For the handles of our pruning shears we need grip covers that feel warm in frost. The range contains no plastics. Each pair takes four, one on each face of two steel tangs, so 200,000 a year.

Datum is the front end of the tang's grip length, on its centreline. There the cover butts against a step 5 mm high. The tang runs back 88 mm and will be milled to your outline; it should be about 10 mm wide in front and a little wider at the back. Three rivets, 3.5 mm in diameter, pass through at 16, 45 and 74 mm. Their heads are 5.8 mm across and 1 mm thick and must not be felt.

A hand squeezes the grip with up to 300 N, often wet.

Warm and free of plastics means wood. I take mahogany, with the grain along the grip, varnished against the wet.

The outline is symmetrical about its centreline, so one shape fits both faces of both tangs and the shop keeps a single routing program. It widens from 10.4 mm to 12.7 mm toward the back, which helps to keep the hand from sliding off. The rear corners have a 6 mm radius.

At 5 mm thick it meets the step flush. The outer edges are rounded to 3 mm for the palm, except at the front, where a rounded edge would leave a groove against the step.

Rivet holes are 3.5 mm, snug on the shanks, so the rivets also keep the cover from sliding. Counterbores 6 mm across and 1 mm deep sink the heads flush.

The part in OpenSCAD (millimetres):

```openscad
// Scale.

$fn = 96;

GRIP_L = 88;
GRIP_W = 10.4;
GRIP_TAPER = 0.8;
GRIP_END_R = 6;
GRIP_EDGE_R = 3;
SCALE_T = 5;
RIVET_FIRST = 16;
RIVET_PITCH = 29;
RIVETS = [for (k = [0:2]) [-RIVET_FIRST - k * RIVET_PITCH, 0]];
RIVET_HEAD_T = 1;
RIVET_RECESS_D = 6;
SCALE_HOLE_D = 3.5;

RUNOUT_R = 4;  // corners beyond x = 0, trimmed off square
eps = 0.01;

function grip_half_width(x) = GRIP_W / 2 - x * tan(GRIP_TAPER);

// Upright disc with a rounded top edge
module puck(r) {
    rotate_extrude()
        polygon(concat(
            [[0, 0], [r, 0]],
            [for (i = [0:24])
                let (a = i * 90 / 24)
                [r - GRIP_EDGE_R + GRIP_EDGE_R * cos(a),
                 SCALE_T - GRIP_EDGE_R + GRIP_EDGE_R * sin(a)]],
            [[0, SCALE_T]]
        ));
}

// Puck centred at x, tangent to the tapered +y side
module corner(x, r) {
    translate([x, grip_half_width(x) - r / cos(GRIP_TAPER), 0])
        rotate([0, 0, -GRIP_TAPER])
            puck(r);
}

module blank() {
    difference() {
        hull()
            for (side = [0, 1])
                mirror([0, side, 0]) {
                    corner(-GRIP_L + GRIP_END_R, GRIP_END_R);
                    corner(RUNOUT_R + 1, RUNOUT_R);
                }
        translate([0, -GRIP_W, -eps])
            cube([2 * GRIP_W, 2 * GRIP_W, SCALE_T + 2 * eps]);
    }
}

module rivet_hole() {
    translate([0, 0, -eps])
        cylinder(d = SCALE_HOLE_D, h = SCALE_T + 2 * eps);
    translate([0, 0, SCALE_T - RIVET_HEAD_T])
        cylinder(d = RIVET_RECESS_D, h = RIVET_HEAD_T + eps);
}

module wood() {
    difference() {
        blank();
        for (p = RIVETS)
            translate(p)
                rivet_hole();
    }
}

wood();
```
